A sheet-metal cabinet needs reinforcing inside its front corner, where a toggle latch pulls the door shut. The skin is 1.2 mm stainless 304. Measure back from the front's rear face, inward from the side's inner face, and up from the cabinet's underside.

- Tie together the front's seams: one level at 100 mm, one running diagonally down from the upper corner.
- Latch: two M4 screws, driven from outside, 27.5 and 52.5 mm back at height 219. Nobody can reach behind them later.
- Latch pull: up to 750 N forward, acting 6 mm outside the skin.
- Two switches, 19 x 28.6 mm and upright, sit behind the front. Their centres are 16.8 mm inward at height 131 and 18.8 mm inward at height 72. Each is held by two M3 weld studs, so they need no holes.
- Room: floor at 1.2 mm, roof at 398.8 mm, and a chamber flange from 36.8 mm inward.
- Yearly need: 150.

The corner must spread the latch's pull and make one frame of a front that is built from several edges. An angle does both. It is laser-cut from 2 mm 304 and folded once, and it spot-welds to a skin of the same steel.

It is 392 mm long, nearly the full inside height, so it crosses both the level seam and the diagonal one.

The leg along the side is 62 mm deep and ends 9.5 mm past the rear latch screw's axis. Its two 5.4 mm holes take M4 clinch nuts, since no spanner gets behind them. The pull acts 6 mm outside the skin and the screws are 25 mm apart, so tilting adds 750 x 6 / 25 = 180 N to one screw. Skin and jamb together give 3.2 mm of steel there.

The leg behind the front is 34 mm wide. That seats both switches and stops 2.8 mm short of the chamber's flange.

CAD program (build123d, mm):

```python
"""Latch jamb. x runs inward, y forward and z up: the side's inner face lies on x = 1.2, the front's rear face on y = 376.8 and the cabinet's underside on z = 13."""

import math
from build123d import *

SHEET = 1.2  # brushed 304; every sheet is bent at an inside radius of its thickness
BOTTOM, TOP = 13, 413
BAY_D = 378
JAMB_T, JAMB_W, JAMB_END = 2, 34, 4  # angles inside the chamber bay's front corners: thickness, leg behind the front, distance of the ends from the cabinet's outside top and underside
LATCH_JAMB_D = 62
CLINCH = {3: (4.2, 6.3, 1.5), 4: (5.4, 7.9, 2)}  # shank, body, height; what is clinched into 304 is of the hardened kind
AXIS_Z = 232
FLANGE_Y = BAY_D - SHEET  # the front's rear face
CATCH_Y = 386.5
LATCH_Y = CATCH_Y - 26.2
LATCH_HOLES = (-11, -36)
LATCH_SCREWS = [(LATCH_Y + y, AXIS_Z) for y in LATCH_HOLES]
PX = (1, 0, 0)
PY = (0, 1, 0)
PZ = (0, 0, 1)
CUT = Mode.SUBTRACT
ORIGIN = [(0, 0)]


def circles(d, spots=ORIGIN):
    with BuildSketch(mode=Mode.PRIVATE) as sketch:
        with Locations(*spots):
            Circle(d / 2)
    return sketch.sketch


def outline(*corners):
    """A polygon; a third number rounds that corner."""
    points = [c[:2] for c in corners]
    if sum(a[0] * b[1] - a[1] * b[0] for a, b in zip(points, points[1:] + points[:1])) < 0:
        points.reverse()
    with BuildSketch(mode=Mode.PRIVATE) as sketch:
        Polygon(*points, align=None)
        for u, v, radius in (c for c in corners if len(c) == 3):
            fillet(sketch.vertices().sort_by_distance((u, v, 0))[0], radius)
    return sketch.sketch


def folded(*path, t=SHEET, r=None):
    """Section of bent sheet. The path runs along the face that is outside at the first bend."""
    r = r or t
    points = [Vector(p) for p in path]
    ways = [(b - a).normalized() for a, b in zip(points, points[1:])]
    side = math.copysign(1, ways[0].cross(ways[1]).Z)
    normals = [Vector(-w.Y, w.X) * side for w in ways]
    near, far = [path[0]], [tuple(points[0] + normals[0] * t)[:2]]
    for k in range(1, len(points) - 1):
        outside = ways[k - 1].cross(ways[k]).Z * side > 0
        across = points[k] + (normals[k - 1] + normals[k]) * (t / (1 + normals[k - 1].dot(normals[k])))
        near.append((*path[k], r + t * outside))
        far.append((across.X, across.Y, r + t * (not outside)))
    return outline(*near, path[-1], tuple(points[-1] + normals[-1] * t)[:2], *far[::-1])


def prism(axis, a, b, sketch, mode=Mode.ADD):
    """Extrudes a sketch from a to b along an axis. It is drawn in y, z for X, in x, z for Y and in x, y for Z."""
    plane, way = {"X": (Plane.YZ.offset(min(a, b)), PX), "Y": (Plane.XZ.offset(-min(a, b)), PY), "Z": (Plane.XY.offset(min(a, b)), PZ)}[axis]
    extrude(plane * sketch, abs(b - a), dir=way, mode=mode)


def holes(axis, a, b, d, spots=ORIGIN):
    prism(axis, a, b, circles(d, spots), CUT)


x = SHEET
way = 1
depth = LATCH_JAMB_D
screws = LATCH_SCREWS

with BuildPart() as jamb:
    prism("Z", BOTTOM + JAMB_END, TOP - JAMB_END, folded((x, FLANGE_Y - depth), (x, FLANGE_Y), (x + way * JAMB_W, FLANGE_Y), t=JAMB_T))
    holes("X", x, x + way * JAMB_T, CLINCH[4][0], screws)

result = jamb.part
```
